A 3 mm copper contact blade must be held for thirty years in transformer oil against a 7 mm shelf of brittle moulded resin, through a flat-oval slot 8.3 x 3.3 mm in the blade and at least 8.17 x 3.17 mm in the shelf. From the slot's centre, the recess behind the shelf reaches 4.2 mm toward the switch's axis and is 7.4 mm wide, while in front a moving plate sweeps to within 7.7 mm on the same side. Tightening the blade's terminal tries to rock it and pulls this part with about 250 N; 90,000 are needed a year. The blade is 12.5 mm wide and lies in a seat in the resin, 12.8 mm wide and 2.5 mm deep.

The resin would crack under a solid rivet's closing force, so this is a thin tube. It is cut from soft flat-oval C260 brass, 8 x 3 mm with a 0.8 mm wall, and both ends are spread at once between a punch and an anvil. The closing force then runs through the tools and not through the shelf.

The tube's section is 13.5 mm², so 250 N gives 18 MPa. The foot spreads to 8.3 x 6.5 mm, wide across the slot, where the recess has room. It bears on about 21 mm² of resin, or 12 MPa. In front, an open bell 10.5 x 4 mm and 3 mm high holds the blade. It ends 5.25 mm from the slot's centre, about 2.4 mm clear of the moving plate. The seat's sides, not the flat-oval shape, keep the blade from turning: they stop it at about 1.5° each way, while the tube's play in the blade's slot alone would allow about 3°.

CAD program (FreeCAD, mm):

```python
"""Anchor rivet. Flat-oval tube, spread at both ends between a punch and an anvil."""

import FreeCAD as App
import Part
from FreeCAD import Vector

BLADE_T = 3
RIVET_W = 8
RIVET_T = 3
RIVET_WALL = 0.8
RIVET_PLAY = 0.3
BELL_W, BELL_T, BELL_HIGH, SPREAD_WALL = 10.5, 4, 3, 0.7
FOOT_T, SHELF = 6.5, 7  # the rivet's foot, and the resin that it clamps


def slot(width, thick, z0, z1):
    """Flat oval, width x thick overall, from z0 up to z1."""
    r = thick / 2
    x = width / 2 - r
    wire = Part.Wire([
        Part.LineSegment(Vector(-x, -r, z0), Vector(x, -r, z0)).toShape(),
        Part.Arc(Vector(x, -r, z0), Vector(x + r, 0, z0), Vector(x, r, z0)).toShape(),
        Part.LineSegment(Vector(x, r, z0), Vector(-x, r, z0)).toShape(),
        Part.Arc(Vector(-x, r, z0), Vector(-x - r, 0, z0), Vector(-x, -r, z0)).toShape(),
    ])
    return Part.Face(wire).extrude(Vector(0, 0, z1 - z0))


top = BLADE_T + BELL_HIGH
bottom = -SHELF - SPREAD_WALL

foot = slot(RIVET_W + RIVET_PLAY, FOOT_T, bottom, -SHELF)
tube = slot(RIVET_W, RIVET_T, -SHELF, BLADE_T)

# open bell on the blade
bell = slot(BELL_W, BELL_T, BLADE_T, top)
bell = bell.makeFillet(0.5, [e for e in bell.Edges if e.CenterOfMass.z > top - 0.01])

rivet = tube.multiFuse([foot, bell]).removeSplitter()
rivet = rivet.cut(slot(RIVET_W - 2 * RIVET_WALL, RIVET_T - 2 * RIVET_WALL, bottom, top))
rivet = rivet.cut(slot(BELL_W - 2 * SPREAD_WALL, BELL_T - 2 * SPREAD_WALL, BLADE_T + RIVET_WALL, top))

result = rivet.removeSplitter()
Part.show(result)
```
